Three planet gears turn on 4 mm pins that are fixed in an output flange. Your part holds the pins' free ends and runs in the rear output bearing. At peak each pin carries 694 N midway between flange and cage.

Measure from the pins' free ends, z = 0. The pins stand 14.4 mm from the axis at 0°, 120° and 240°. Gears are 20.04 mm across; with washers and play they fill z = 6.05 to 17.25, where the flange's back face lies. The flange has M3 threads 15 mm out at 60°, 180° and 300°.

The rear bearing has a 40 mm bore and ends at z = 5.25; its inner ring must be free to slide. The front bearing's inner ring, 40 to 43 mm, starts at z = 18.15 and needs backing from you. A fixed 21 mm boss reaches in to z = 3.05, and the part must pass a 46.7 mm ring gear. Greased; 1,000 a year.

With both ends held, each end of a pin takes 347 N, which is 347/(4 × 6.05) = 14 N/mm² on the cage's hole. The posts between the gears have to carry this back to the flange, so I use 7075-T6, turned from bar and milled.

Three rooms, 21.2 mm wide and open outwards, leave three posts. M3 screws run up through them from counterbores in the rear face. Each post keeps 2.4 mm of metal between its screw hole and the rooms.

The rear seat is 39.98 mm, so the bearing's ring can slide. The posts' outer rims, 42.5 mm across, reach 0.9 mm past the flange's back and support the front bearing's inner ring. They clear the flange, because the pins do the locating: their holes are reamed to 4.03 mm in one set-up. The 22 mm bore clears the boss by 0.5 mm.

The part in FreeCAD (millimetres):

```python
"""Planet cage."""

import math
import FreeCAD as App
import Part
from FreeCAD import Vector

FLANGE_Z = 50.25  # output face
EDGE = 0.2  # broken edge
LEAD_IN = 0.4  # on bores, seats and spigots
CAGE_FLOAT = 0.02
THREADS = {2: (0.4, 1.6, 2.2), 2.5: (0.45, 2.05, 2.7), 3: (0.5, 2.5, 3.4), 4: (0.7, 3.3, 4.5)}  # pitch, tap drill, clearance hole
CARRIER_BEARING = (40, 50, 6, 43, 47)  # 6708
CARRIER_SEAT_D = CARRIER_BEARING[0]
CAGE_SEAT_D = CARRIER_SEAT_D - CAGE_FLOAT
UPPER_BEARING_Z = 41.4
MODULE = 0.6
SUN_TEETH, PLANET_TEETH, PLANETS = 16, 32, 3
PIN_R = MODULE * (SUN_TEETH + PLANET_TEETH) / 2
PLANET_Z, PLANET_W = 29.9, 10
WASHER_T = 0.5
END_PLAY = 0.1
FLANGE_D = 42.5
FLANGE_BACK_Z = PLANET_Z + PLANET_W + END_PLAY + WASHER_T
PIN_L = 30
PIN_PROUD = 3
OUTPUT_PCD, OUTPUT_M = 30, 3
OUTPUT_HOLE_ANGLE = 180 / PLANETS
CAGE_Z = FLANGE_Z + PIN_PROUD - PIN_L
CAGE_FLOOR_Z = PLANET_Z - END_PLAY - WASHER_T
CAGE_BORE_D, CAGE_POCKET_D = 22, 21.2
CAGE_PIN_HOLE_D = 4.03
CAGE_SCREW_Z = 29
CAGE_COUNTERBORE_D = 6


def ring_of(count, first=0):
    return [first + k * 360 / count for k in range(count)]


def at(level, angle, radius):
    """The point at that level, angle and radius."""
    return Vector(radius * math.cos(math.radians(angle)), radius * math.sin(math.radians(angle)), level)


def chamfered(corners):
    """(diameter, level) points of a turned outline; a third number chamfers that corner."""
    points = []
    for k, (d, z, *size) in enumerate(corners):
        for other in (corners[k - 1], corners[(k + 1) % len(corners)]) if size else ():
            share = size[0] / math.hypot((other[0] - d) / 2, other[1] - z)
            points.append((d + (other[0] - d) * share, z + (other[1] - z) * share))
        points += [] if size else [(d, z)]
    return points


def half_section(corners, datum=0):
    """The face of a turned piece whose own z = 0 lies at the level datum."""
    points = [Vector(d / 2, 0, z - datum) for d, z in chamfered(corners)]
    return Part.Face(Part.makePolygon(points + points[:1]))


CAGE_SHOULDER_Z = CAGE_FLOOR_Z + 0.2  # clear of the lower bearing
CAGE_RECESS_D = CARRIER_SEAT_D + 0.2  # clear of the flange: the pins locate the cage


def cage_pocket(level):
    """A planet's room, open outward along +x."""
    r = CAGE_POCKET_D / 2
    left, right = Vector(PIN_R, r, level), Vector(PIN_R, -r, level)
    outward = Vector(FLANGE_D / 2, 0, 0)
    return Part.Face(Part.Wire([
        Part.Arc(left, Vector(PIN_R - r, 0, level), right).toShape(),
        Part.LineSegment(right, right + outward).toShape(),
        Part.LineSegment(right + outward, left + outward).toShape(),
        Part.LineSegment(left + outward, left).toShape(),
    ]))


cage = half_section([(CAGE_SEAT_D, CAGE_Z, LEAD_IN), (CAGE_SEAT_D, CAGE_SHOULDER_Z), (FLANGE_D, CAGE_SHOULDER_Z), (FLANGE_D, UPPER_BEARING_Z), (CAGE_RECESS_D, UPPER_BEARING_Z, 1.5 * EDGE),
                     (CAGE_RECESS_D, FLANGE_BACK_Z), (CAGE_BORE_D, FLANGE_BACK_Z), (CAGE_BORE_D, CAGE_Z, EDGE)], CAGE_Z)
cage = cage.revolve(Vector(0, 0, 0), Vector(0, 0, 1), 360)

floor = CAGE_FLOOR_Z - CAGE_Z
height = UPPER_BEARING_Z - CAGE_Z
pocket = cage_pocket(floor).extrude(Vector(0, 0, UPPER_BEARING_Z - CAGE_FLOOR_Z))
for a in ring_of(PLANETS):
    cage = cage.cut(pocket.rotated(Vector(0, 0, 0), Vector(0, 0, 1), a))

for a in ring_of(PLANETS):
    sink = 1.5 * EDGE
    cage = cage.cut(Part.makeCylinder(CAGE_PIN_HOLE_D / 2, height, at(0, a, PIN_R)))
    cage = cage.cut(Part.makeCone(CAGE_PIN_HOLE_D / 2, CAGE_PIN_HOLE_D / 2 + sink, sink, at(floor - sink, a, PIN_R)))

for a in ring_of(PLANETS, OUTPUT_HOLE_ANGLE):
    place = at(0, a, OUTPUT_PCD / 2)
    cage = cage.cut(Part.makeCylinder(THREADS[OUTPUT_M][2] / 2, height, place))
    cage = cage.cut(Part.makeCylinder(CAGE_COUNTERBORE_D / 2, CAGE_SCREW_Z - CAGE_Z, place))

result = cage.removeSplitter()
Part.show(result)
```
